The free end of a duplex hoist chain, 15.875 pitch, needs a last link that can't leave its store. Two equal side plates form that link, so 80 a year.

- Front pin: 5 mm, through the chain's last bushes. Rear pin: 10 mm, one pitch behind, running between rails. Both must sit fast in the plates.
- The pins are 36 long. The chain between the plates is 30 wide, and the frame around them is 40 wide inside.
- Gate: two hardened 10 mm dowels stand 27 apart across the track. The chain's own plates, 14.7 high, pass between them; this link must not.
- Load: the drive pulls with about 5 kN when it stalls on the gate.
- Greasy, inside a housing. The track's neighbouring runs are 45 apart.

The gate leaves 27 − 10 = 17 mm, so the plate has two widths. Its front is shaped like a chain plate, 14.7 high, and enters between the dowels. Its rear is 24 high, round at the back, with square shoulders 4 mm ahead of the rear pin. Each shoulder overlaps its dowel by 3.5 mm.

The contact lies close to the shoulder's corner, so mild steel would dent there. Wear plate of 450 HB, 3 thick, resists it and can still be laser-cut. Two plates just fill the 36 mm pins outside the chain.

Each plate passes 2.5 kN through its front hole: 2500 / (9.7 × 3) = 86 MPa. The inner corners below the shoulders have a radius of 3.

The holes are reamed 0.02 under the pins for the press fit.

The model, in build123d:

```python
"""Chain stop plate. Two of them are the chain's last outer link; x runs from its rear pin toward the sprocket."""

from build123d import *

PITCH = 15.875
PLATE_H = 14.7
END_T = 3
END_R = 12
END_SHOULDER = 4
END_PINS = (5, 10)
PIN_PRESS = 0.02
CUT = Mode.SUBTRACT


def holes(points, d):
    """Round holes in the sketch that is open."""
    with Locations(*points):
        Circle(d / 2, mode=CUT)


with BuildPart() as plate:
    with BuildSketch() as outline:
        Circle(END_R)
        Rectangle(END_SHOULDER, 2 * END_R, align=(Align.MIN, Align.CENTER))
        with Locations((END_SHOULDER, 0)):
            Rectangle(END_R, 2 * END_R, align=(Align.MIN, Align.CENTER), mode=CUT)
        with Locations((PITCH / 2, 0)):
            SlotCenterToCenter(PITCH, PLATE_H)
        fillet([v for v in outline.vertices() if abs(v.X - END_SHOULDER) < 0.01 and abs(v.Y) < END_R - 1], END_T)
        for x, d in zip((PITCH, 0), END_PINS):
            holes([(x, 0)], d - PIN_PRESS)
    extrude(amount=END_T)

result = plate.part
```
